This latch props the charged crank of a switch drive until a trip lifts it.

Datum: operating shaft axis, y rearward, z up; x rightward from a bearing plate's right face; mm.

- Pivot pin: 12 diameter, y −7.7, z 66.2.
- Crank roller: 20 diameter, x 30.2 to 42.6, held at y 29.4, z 32.7. Thrust 3.2 kN ((1,980 + 1,240) N x 43.9/44).
- Trip link: x −28 to −25, top at z 83.5 and y 23 to 60. It lifts 5.7 with 204 N.
- The 6 thick plate reaches back to y 45, above z 84 to y 35.
- Closing hook's pin: 15 diameter over its spacer, y 32, z 70, x 0 to 43. The arms pass round it.
- Shaft bush: flange 38 diameter, x 0 to 11. The tail passes behind it.
- Handle cam: x 11.3 to 16.8, nose radius 8. At rest, at y 16.1, z 46.8, it holds the latch 6.6° up; it then sweeps 65° rearward.
- Tie bar: 20 diameter, y 29.6, z −43.9 until the contacts close. Till then the latch must not catch.
- Return spring: 11 outside, pressing down at x 36, y 12, z 68.
- 1,200 a year; 1,000 operations.

Roller, cam and trip link lie in different planes. A 21 mm hub, 38.8 mm long, joins the arms that reach them. That shape suits investment casting in 42CrMo4, with only the bore and working face finished afterwards.

The blade's face is an arc of 40 mm radius about the pivot. The roller's thrust therefore passes through the pin, and a trip overcomes only friction and the spring. The blade overlaps the roller by about 3°, or 2 mm; the link's lift gives over 5°.

On a 6 mm blade, 3.2 kN between radii of 10 and 40 mm makes about 1,570 MPa of contact pressure, so the tip is induction hardened to 54 HRC.

A 9 mm finger passes behind the bearing plate to the link. At 204 N x 36.5 mm it sees 104 MPa.

The tail hangs behind the tie bar and rests on it until the contacts close, which keeps the blade up. It lies beside the cam's nose, which would otherwise strike it.

The part in CadQuery (millimetres):

```python
"""Trip latch. Its blade drops behind the roller and props the charged crank; the release cam lifts its toe, the trip link its finger. x = 0 is the blade's left face, 33 right of the datum, and y = z = 0 is the pivot's axis. It is drawn as it props the crank. The constants at the top keep the datum's y and z, but count x from 55 left of it.

While the levers stand open its tail lies on the tie bar and keeps the blade up. So it catches only once the closing spring has fired, and can never fire the crank alone."""

import math
import cadquery as cq

CAST_FILLET, CORE_STOCK = 1, 0.9  # the stock is that by which a cast hole is smaller than it is bored


def polar(radius, angle, centre=(0, 0)):
    """(y, z) at a radius and an angle about a shaft."""
    return centre[0] - radius * math.cos(math.radians(angle)), centre[1] + radius * math.sin(math.radians(angle))


def minus(a, b):
    return a[0] - b[0], a[1] - b[1]


def bearing(point, centre):
    """The angle at which a point lies about a shaft."""
    return math.degrees(math.atan2(point[1] - centre[1], centre[0] - point[0]))


def swung(point, angle, centre):
    return polar(math.dist(point, centre), bearing(point, centre) + angle, centre)


def corner_angle(a, b, opposite):
    """Between two sides of a triangle."""
    return math.degrees(math.acos((a * a + b * b - opposite * opposite) / (2 * a * b)))


BEARING_X, BEARING_T = (-55, 49, 145), 6  # left faces
TIE_R = 53
TIE_ANGLE = -124
TIE_D = 20
LATCH_PIVOT = (-7.7, 66.2)
LATCH_PIN_D = 12
LATCH_REACH, LATCH_FACE, LATCH_STOCK = 40, (225, 212), 0.5  # the face is an arc about the pivot, between these angles, and is cast with stock for grinding
LATCH_T, LATCH_X, LATCH_LEVER_X, LATCH_LEVER_T, LATCH_FINGER, LATCH_FINGER_D = 6, 88, 65, 6.5, (52, 88), 9
TAIL_T, TAIL_R, TAIL_KNEE, TAIL_GAP = 5, 4, (35, 5), 0.5  # the latch's tail, as the release cam holds it
TAIL_TIP = polar(TIE_R, TIE_ANGLE - corner_angle(TIE_R, TIE_R, TIE_D / 2 + TAIL_R + TAIL_GAP))
LATCH_SPRING = (12, 68)
RELEASE_NOSE = polar(49.5, 109)
NOSE_R = 8
RELEASE_TOE = (16, 58)
TOE_R = 6
LATCH_LIFT = (bearing(RELEASE_TOE, LATCH_PIVOT) - bearing(RELEASE_NOSE, LATCH_PIVOT)  # by which the release cam holds the latch up while the handle rests
              + corner_angle(math.dist(RELEASE_TOE, LATCH_PIVOT), math.dist(RELEASE_NOSE, LATCH_PIVOT), NOSE_R + TOE_R))
TRIP_LINK_X = 27


def side(x=0):
    """Workplane for (y, z), facing +x."""
    return cq.Workplane("YZ", origin=(x, 0, 0))


def web(plane, start, end):
    """Two round eyes (centre, radius) and the web between their tangents."""
    (a, r), (b, s) = start, end
    way = bearing(b, a)
    spread = math.degrees(math.acos((r - s) / math.dist(a, b)))
    return (
        plane.moveTo(*polar(r, way + spread, a))
        .lineTo(*polar(s, way + spread, b))
        .threePointArc(polar(s, way, b), polar(s, way - spread, b))
        .lineTo(*polar(r, way - spread, a))
        .threePointArc(polar(r, way + 180, a), polar(r, way + spread, a))
        .close()
    )


def boss(d, start, length):
    """A round boss that runs from its start towards -x."""
    plane = cq.Plane(origin=start, xDir=(0, 0, -1), normal=(-1, 0, 0))
    return cq.Workplane(plane).circle(d / 2).extrude(length)


def blend(casting, radius=CAST_FILLET):
    """Rounds a casting's inside corners."""
    solid = casting.solids().val()

    def is_hollow(edge):
        middle = edge.positionAt(0.5)
        normals = [face.normalAt(middle) for face in edge.ancestors(solid, "Face").Faces()]
        across = normals[0] - normals[-1]
        return across.Length > 0.1 and solid.isInside(middle + across * 0.1)

    return casting.edges().filter(is_hollow).fillet(radius)


def spring_spigot(seat):
    """Points, from the rear forward, of the tongue that centres a latch spring."""
    y, z = seat
    return [(y + 2.5, z), (y + 2, z + 6), (y - 2, z + 6), (y - 2.5, z)]


machined = True

tip = [polar(LATCH_REACH + 2 * LATCH_STOCK, angle, LATCH_PIVOT) for angle in LATCH_FACE]
seat = [(18, LATCH_SPRING[1]), *spring_spigot(LATCH_SPRING), (-7, LATCH_SPRING[1])]
blade = [(-7, 58), *tip, (17, 59), *[swung(p, LATCH_LIFT, LATCH_PIVOT) for p in seat]]
finger, toe, knee, arm = minus(LATCH_FINGER, LATCH_PIVOT), minus(RELEASE_TOE, LATCH_PIVOT), (24, 22), LATCH_LEVER_X - LATCH_X
bow, heel = (minus(swung(p, LATCH_LIFT, LATCH_PIVOT), LATCH_PIVOT) for p in (TAIL_KNEE, TAIL_TIP))

latch = side().polyline([minus(p, LATCH_PIVOT) for p in blade]).close().extrude(LATCH_T)
latch = latch.intersect(side().circle(LATCH_REACH + LATCH_STOCK * (not machined)).extrude(LATCH_T))
latch = latch.union(boss(21, (LATCH_T, 0, 0), LATCH_X + LATCH_T - BEARING_X[1] - BEARING_T - 0.2))
for end in (((0, 0), 9), (finger, 7), (toe, TOE_R)):
    latch = latch.union(web(side(arm), (knee, 5.5), end).extrude(LATCH_LEVER_T))
latch = latch.union(boss(LATCH_FINGER_D, (arm, *finger), LATCH_LEVER_X - TRIP_LINK_X + 3))
latch = blend(latch)
for end in ((toe, TOE_R - 1), (heel, TAIL_R)):
    latch = latch.union(web(side(arm), (bow, TAIL_R + 1), end).extrude(-TAIL_T))
latch = latch.cut(side().circle((LATCH_PIN_D - CORE_STOCK * (not machined)) / 2).extrude(600, both=True))

result = latch
```
